Along each upright edge of an ultra-low freezer's door runs the outermost seal, the one nearest the room. Its counterpart on the cabinet is a hollow bulb 24 mm wide and 11.5 mm high, centred 47 mm in from the edge; the next cabinet bulb begins at 65 mm and must press on the bare door strip. The shut door leaves 16 mm between the two mounting strips. The door's strip is 2 mm thick, with a 3 mm slot at 47 mm and a cavity 6 × 8 mm behind it. The door is 1,545 mm high, and the seal continues round its corners. It has to come off for cleaning.

The space is 16 mm and the cabinet's bulb fills 11.5 mm of it, so this seal must supply the other 4.5 mm and the squeeze. I make it 8 mm high. The pair is then 19.5 mm free and is squeezed 3.5 mm, shared between two soft bodies.

It is one hollow bulb of extruded silicone, which keeps its spring in the cold. The width is 24 mm, the same as the bulb it meets, so a small sideways error in hanging the door still leaves a broad contact. It ends at 59 mm, 6 mm clear of the next cabinet bulb. Top and floor are 1.5 mm thick, and the flat floor lies on the strip.

One barbed dart under the middle holds it: a 2.8 mm stem in the 3 mm slot, and a barb 5.2 mm wide behind. It pulls out by hand. The ends are cut at 45° so that the bulb runs on round the corner.

CAD program (build123d, mm):

```python
"""Long door gasket."""

from build123d import *

HEIGHT = 1980
DECK_TOP = 435
WALL = 135
CAB_H = HEIGHT - DECK_TOP
GAP = 20
BULBS = (47, 77, 107)
BULB_W = 24
BREAKER_T = 2
DOOR_BULB = 8
CUT = Mode.SUBTRACT


def mitred(section, length):
    """A length of a frame's profile; x runs in from the cabinet's edge."""
    extrude(section, length / 2, both=True)
    with BuildSketch() as plan:
        Polygon((0, -length / 2), (length / 2, 0), (0, length / 2), align=None)
    extrude(plan.sketch, 2 * GAP, both=True, mode=Mode.INTERSECT)


length = CAB_H
heights = [DOOR_BULB]

bulbs = BULBS[:len(heights)]
with BuildPart() as p:
    with BuildSketch(Plane.XZ.shift_origin((0, 0, BREAKER_T)), mode=Mode.PRIVATE) as section:
        for u, height in zip(bulbs, heights):
            with Locations((u, 0)):
                RectangleRounded(BULB_W, 2 * height, min(height - 2, 11))
                RectangleRounded(BULB_W - 3, 2 * height - 3, min(height - 2, 11) - 1.5, mode=CUT)
        Rectangle(2 * WALL, 2 * GAP, align=(Align.CENTER, Align.MAX), mode=CUT)
        with Locations((bulbs[0] - BULB_W / 2, 0)):
            Rectangle(bulbs[-1] - bulbs[0] + BULB_W, 1.5, align=Align.MIN)
        with Locations([(u, 0) for u in bulbs[::2]]):
            Polygon((-1.4, 0), (-1.4, -2), (-2.6, -2), (-0.7, -7), (0.7, -7), (2.6, -2), (1.4, -2), (1.4, 0), align=None)
    mitred(section.sketch, length)

result = p.part
```
